- Output shaft of a servo, 15,000 a year; 1.06 N m peak, ±60°.
- Datum: case front, depths inward.
- Arm outside: 25-tooth spline, tips 4.98, roots 4.50, 60° grooves, ending 3.3 mm proud; M2.3 × 0.4 screw entering 4 mm.
- Bearings: 5 × 8 × 2 at depth 0.4 to 2.4; 3 × 6 × 2 at 10.1 to 12.1.
- Driving pinion: 10 teeth, module 0.3, 25°, shift +0.65, tips Ø3.9, depth 2.5 to 6, centres 5.7, backlash 0.012; reduction 2.7:1. Gear room 9 mm wide.
- On the pinion's axis a Ø7.7 wheel turns at depth 6 to 7.9.
- Housing stops: faces for a 1.8 mm wide lug at ±65°, depth 6.15 to 10.1, track radius 3.75.
- Angle sensor: rotor bore Ø1.98 with flat at 1.48, from depth 12.7, 3.4 deep.

Arm, gear, stop and sensor must share one angle, so I make them one piece of 16MnCr5, turned from both ends. The 27 teeth give 2.7:1, and their 8.65 mm tips clear the room. The face is 3.4 mm wide for 1,060/4.16 = 255 N.

The spline is 3 mm long and rotary broached, so a 4.3 mm groove behind it gives the tool and its chips room. Round the screw thread that groove still has 1 mm of wall. The journals are ground 0.005 mm under the bearing bores, and a 5.6 mm collar and the neck's shoulder leave 0.05 mm of end play.

The neck is 3.4 mm thick, which passes the neighbouring wheel with 0.15 mm. The stop lug grows from it and from the gear's underside, with R1.25 roots, and ends 0.25 mm above the track's floor. A 2 mm stub with a flat is 0.02 mm tight in the sensor, so the reading has no play of its own. Case-hardening protects teeth and journals.

The model, in FreeCAD:

```python
"""Output gear. Origin: on the axis, level with the spline face of the case. The horn points along +y."""

import math
import FreeCAD as App
import Part
from FreeCAD import Vector


class Screw:
    def __init__(self, d, pitch, length, head_d, head_h):
        self.d, self.pitch, self.length = d, pitch, length
        self.head_d, self.head_h = head_d, head_h


class Mesh:
    def __init__(self, pinion, wheel, pinion_d, wheel_d, shift, centres, face, backlash):
        self.pinion, self.wheel = pinion, wheel
        self.pinion_d, self.wheel_d = pinion_d, wheel_d
        self.shift, self.centres, self.face, self.backlash = shift, centres, face, backlash


class Bearing:
    def __init__(self, bore, d, width):
        self.bore, self.d, self.width = bore, d, width


class Teeth:
    def __init__(self, count, shift, tip_d, thinned):
        self.count, self.shift, self.tip_d, self.thinned = count, shift, tip_d, thinned


HEIGHT = 35.5
LEAD_IN, THIN_LEAD_IN = 0.3, 0.2  # the second where a wall or a short seat has no room for more
HORN_SCREW = Screw(2.3, 0.4, 5, 4.3, 1.6)
HORN_TAP_DEPTH, HORN_DRILL_DEPTH = 4.7, 5.9
MESHES = [
    Mesh(7, 23, 2.9, 7, 0.5, 4.4, 0.5, 0.03),
    Mesh(8, 25, 3.2, 7.7, 0.55, 4.9, 0.5, 0.02),
    Mesh(8, 25, 3.32, 7.57, 0.8, 4.9, 0.8, 0.02),
    Mesh(8, 25, 3.2, 7.7, 0.55, 4.9, 1.9, 0.012),
    Mesh(10, 27, 3.9, 8.65, 0.65, 5.7, 3.4, 0.012),
]
MODULE, PRESSURE_ANGLE = 0.3, 25
ROOT_FILLET = 0.25 * MODULE
LAYER_GAP = 0.1
UPPER_BEARING, LOWER_BEARING = Bearing(5, 8, 2), Bearing(3, 6, 2)
LIP = 0.4
LEDGE_T = 0.6
CEILING = LIP + UPPER_BEARING.width
WHEEL_TOP = {k + 1: CEILING + LAYER_GAP + sum(m.face + LAYER_GAP for m in MESHES[k + 1:]) for k in range(5)}
WHEEL_BOTTOM = {k: top + MESHES[k - 1].face for k, top in WHEEL_TOP.items()}
DECK = WHEEL_BOTTOM[1] + LAYER_GAP
SPLINE_TEETH, SPLINE_TIP, SPLINE_ROOT, SPLINE_ANGLE = 25, 4.98, 4.5, 60
SPLINE_PROUD, SPLINE_L, SPLINE_LEAD_IN = 3.3, 3, 0.4
SPLINE_RELIEF_D, SPLINE_RELIEF_W = 4.3, 0.6  # room for the rotary broach's face and its chips
COLLAR_D, NECK_D, JOURNAL_PLAY, OUTPUT_END_PLAY = 5.6, 3.4, 0.005, 0.05
STOP_GAP = 0.25
STOP_LUG_W, STOP_LUG_R, STOP_LUG_ROOT_R = 1.8, 3.6, 1.25
POT_STUB_D = 2
POT_STUB_FLAT = 1.5
POT_STUB_IN = 2.2
POT_TOP = DECK + LOWER_BEARING.width + LEDGE_T


def polar(radius, degrees):
    return Vector(radius * math.cos(math.radians(degrees)), radius * math.sin(math.radians(degrees)), 0)


def involute(angle):
    return math.tan(angle) - angle


def wheel_teeth(k):
    """The wheel of compound gear k; 5 is the output gear. It is shifted in until it runs at the centre distance."""
    mesh, alpha = MESHES[k - 1], math.radians(PRESSURE_ANGLE)
    both = mesh.pinion + mesh.wheel
    working = math.acos(MODULE * both / 2 * math.cos(alpha) / mesh.centres)
    shifts = (involute(working) - involute(alpha)) * both / (2 * math.tan(alpha))
    return Teeth(mesh.wheel, round(shifts - mesh.shift, 2), mesh.wheel_d, mesh.backlash / 2)


def root_radius(teeth):
    return MODULE * (teeth.count / 2 + teeth.shift - 1.25)


def tooth_flank(teeth):
    """Radius and half tooth angle at five points of an involute, from the root fillet or the base circle to the tip."""
    alpha = math.radians(PRESSURE_ANGLE)
    pitch = MODULE * teeth.count / 2
    base = pitch * math.cos(alpha)
    half = (MODULE * (math.pi / 2 + 2 * teeth.shift * math.tan(alpha)) - teeth.thinned) / (2 * pitch) + involute(alpha)
    first, last = (math.acos(min(base / r, 1)) for r in (root_radius(teeth) + ROOT_FILLET, teeth.tip_d / 2))
    return [(base / math.cos(angle), math.degrees(half - involute(angle))) for angle in (first + (last - first) * k / 4 for k in range(5))]


def arc(a, b, c):
    return Part.Arc(a, b, c).toShape()


def gear_outline(teeth):
    """Spur teeth, with one tooth on +x."""
    flank, root, step = tooth_flank(teeth), root_radius(teeth), 360 / teeth.count
    tip = flank[-1][0]
    start, thick = flank[0]
    edges = []
    for at in (k * step for k in range(teeth.count)):
        rise = [polar(r, at - a) for r, a in flank]
        fall = [polar(r, at + a) for r, a in reversed(flank)]
        edges += [
            arc(*rise[:3]),
            arc(*rise[2:]),
            arc(rise[-1], polar(tip, at), fall[0]),
            arc(*fall[:3]),
            arc(*fall[2:]),
            arc(fall[-1], polar(root, at + step / 2), polar(start, at + step - thick)),
        ]
    return Part.Face(Part.Wire(edges))


def spline_outline():
    """The servo spline: 25 vee grooves, with one tooth on +x."""
    tip, root, step = SPLINE_TIP / 2, SPLINE_ROOT / 2, 360 / SPLINE_TEETH
    land = step / 2 - math.degrees((tip - root) * math.tan(math.radians(SPLINE_ANGLE / 2)) / tip)
    edges = []
    for at in (k * step for k in range(SPLINE_TEETH)):
        groove = polar(root, at + step / 2)
        edges += [
            arc(polar(tip, at - land), polar(tip, at), polar(tip, at + land)),
            Part.LineSegment(polar(tip, at + land), groove).toShape(),
            Part.LineSegment(groove, polar(tip, at + step - land)).toShape(),
        ]
    return Part.Face(Part.Wire(edges))


def lug_outline():
    """The neck with the stop lug on +y, its roots filleted."""
    half, neck = STOP_LUG_W / 2, NECK_D / 2
    x, reach = half + STOP_LUG_ROOT_R, neck + STOP_LUG_ROOT_R
    centre = Vector(x, math.sqrt(reach ** 2 - x ** 2), 0)
    corner = Vector(half, math.sqrt(STOP_LUG_R ** 2 - half ** 2), 0)
    side = Vector(half, centre.y, 0)
    foot = centre * (neck / reach)
    middle = centre + ((side - centre) + (foot - centre)).normalize() * STOP_LUG_ROOT_R
    corner_2, side_2, middle_2, foot_2 = (Vector(-p.x, p.y, 0) for p in (corner, side, middle, foot))
    return Part.Face(Part.Wire([
        arc(corner_2, Vector(0, STOP_LUG_R, 0), corner),
        Part.LineSegment(corner, side).toShape(),
        arc(side, middle, foot),
        arc(foot, Vector(0, -neck, 0), foot_2),
        arc(foot_2, middle_2, side_2),
        Part.LineSegment(side_2, corner_2).toShape(),
    ]))


def layer(face, top, bottom):
    """An outline extruded from one depth to another."""
    return face.translated(Vector(0, 0, -bottom)).extrude(Vector(0, 0, bottom - top))


def rims(part, z, radius):
    """The circular edges of one radius at one height."""
    return [e for e in part.Edges if isinstance(e.Curve, Part.Circle) and abs(e.Curve.Radius - radius) < 1e-4 and abs(e.Curve.Center.z - z) < 1e-4]


relief, end, tip = SPLINE_L - SPLINE_PROUD, DECK + LOWER_BEARING.width, POT_TOP + POT_STUB_IN
horn_face = Vector(0, 0, SPLINE_PROUD)
down = Vector(0, 0, -1)

# lead-in for the horn
spline = layer(spline_outline(), -SPLINE_PROUD, relief)
spline = spline.common(Part.makeCone(SPLINE_TIP / 2 - SPLINE_LEAD_IN, SPLINE_TIP / 2 - SPLINE_LEAD_IN + HEIGHT, HEIGHT, horn_face, down))

# journals, their shoulders and the potentiometer's stub
pieces = []
for d, top, bottom in (
    (SPLINE_RELIEF_D, relief, relief + SPLINE_RELIEF_W),
    (UPPER_BEARING.bore - JOURNAL_PLAY, relief + SPLINE_RELIEF_W, CEILING + OUTPUT_END_PLAY),
    (COLLAR_D, CEILING + OUTPUT_END_PLAY, WHEEL_TOP[5]),
    (NECK_D, DECK - STOP_GAP, DECK),
    (LOWER_BEARING.bore - JOURNAL_PLAY, DECK, end),
    (POT_STUB_D, end, tip),
):
    pieces.append(Part.makeCylinder(d / 2, bottom - top, Vector(0, 0, -bottom)))

pieces.append(layer(gear_outline(wheel_teeth(5)), WHEEL_TOP[5], WHEEL_BOTTOM[5]))
pieces.append(layer(lug_outline(), WHEEL_BOTTOM[5], DECK - STOP_GAP))  # stop lug
gear = spline.multiFuse(pieces).removeSplitter()

gear = gear.makeChamfer(LEAD_IN, rims(gear, -end, (LOWER_BEARING.bore - JOURNAL_PLAY) / 2) + rims(gear, -tip, POT_STUB_D / 2))
gear = gear.makeChamfer(THIN_LEAD_IN, rims(gear, -relief - SPLINE_RELIEF_W, (UPPER_BEARING.bore - JOURNAL_PLAY) / 2))

# tapped M2.3
gear = gear.cut(Part.makeCylinder(HORN_SCREW.d / 2, HORN_TAP_DEPTH, horn_face, down))
gear = gear.cut(Part.makeCylinder((HORN_SCREW.d - HORN_SCREW.pitch) / 2, HORN_DRILL_DEPTH, horn_face, down))

# flat that drives the potentiometer
gear = gear.cut(Part.makeBox(POT_STUB_D, POT_STUB_D, POT_STUB_IN + LEAD_IN, Vector(-POT_STUB_D / 2, POT_STUB_FLAT - POT_STUB_D / 2, -tip)))

result = gear
Part.show(result)
```
